A camera trolley is hung on a strung rope through its open rear side, and this part closes that side so that the rope cannot get out. It swings on a 9.9 mm journal, the datum. When shut, it is held by an M6 thumb screw with a 12 mm collar, 77 mm below the datum and 5 mm to the left, seen from the front. The screw's post ends 17 mm behind the rope's plane, and a rear plate stands at 22 mm; the part and a flat washer behind it share that room. A wave washer on the journal, in front of the part, presses it rearward. The free end must swing 140 degrees to the right, and it must stay locked until the screw has been backed off, though the screw stays in its post. At worst the rope pushes rearward midway between journal and screw with 260 N, the weight of the loaded trolley. It works outdoors; 60 are needed a year.

The part has to release from a screw that stays in place, so its end is a hook. A 6.6 mm slot, curved about the pivot at 77.2 mm radius, opens to the left and slides off the M6 shank as the end swings right.

Friction alone should not keep it shut. A recess 12.4 mm across and 1 mm deep in the rear face takes the screw's collar, so the hook cannot slide until the screw has risen more than a millimetre.

I mill it from 3 mm 6061 plate, which leaves 2 mm of the 5 mm room for a washer. The recess needs a milling cutter anyway, so the outline is cut in the same setting. Midway the plate is 23.6 mm wide. There 260 N over a 77 mm span gives 260 x 77 / 4 = 5,000 N mm, or about 141 MPa, against a yield of 240. The pivot hole is 10.1 mm, for free movement on the journal.

The model, in CadQuery:

```python
"""Gate. Shuts the rope in from behind. Its origin is on the journal's axis in the rear face, with z toward the front. Its hook slides under a thumb screw, whose collar then drops into a recess. A wave washer keeps it where it is put."""

import math
import cadquery as cq

THIN_PLATE = 3
WEB_BOLT = (137, 7)
CATCH = (132, -70)
GATE_RECESS = 1
CLEAR = {6: 6.6}


def polar(r, angle, centre=(0, 0)):
    return centre[0] + r * math.cos(math.radians(angle)), centre[1] + r * math.sin(math.radians(angle))


def minus(a, b):
    return a[0] - b[0], a[1] - b[1]


def outline(points, thickness):
    """A plate from its corners, (x, y, radius)."""
    plate = cq.Workplane("XY").polyline([point[:2] for point in points]).close().extrude(thickness)
    for x, y, r in points:
        plate = plate.edges("|Z").edges(cq.selectors.NearestToPointSelector((x, y, thickness / 2))).fillet(r)
    return plate


def arc_slot(r, angles, width, depth):
    start, end = angles
    middle = (start + end) / 2
    inner, outer = r - width / 2, r + width / 2
    return (
        cq.Workplane("XY")
        .moveTo(*polar(outer, start))
        .threePointArc(polar(outer, middle), polar(outer, end))
        .tangentArcPoint(polar(inner, end), relative=False)
        .threePointArc(polar(inner, middle), polar(inner, start))
        .tangentArcPoint(polar(outer, start), relative=False)
        .close()
        .extrude(depth)
    )


GATE_R, GATE_ANGLE = math.dist(CATCH, WEB_BOLT), math.degrees(math.atan2(*minus(CATCH, WEB_BOLT)[::-1]))

gate = outline([(12, 12, 11), (-14, 12, 11), (-24, -20, 30), (-22, -60, 20), (-15, -68, 4), (-15, -88, 4), (6, -88, 8), (6, -66, 10), (0, -58, 10), (1, -22, 20), (12, -8, 10)], THIN_PLATE)
gate = gate.cut(arc_slot(GATE_R, (GATE_ANGLE - 20, GATE_ANGLE + math.degrees(-0.3 / GATE_R)), CLEAR[6], THIN_PLATE))
gate = gate.cut(cq.Workplane("XY").circle(10.1 / 2).extrude(THIN_PLATE))
gate = gate.cut(cq.Workplane("XY").pushPoints([minus(CATCH, WEB_BOLT)]).circle(6.2).extrude(GATE_RECESS))

result = gate
```
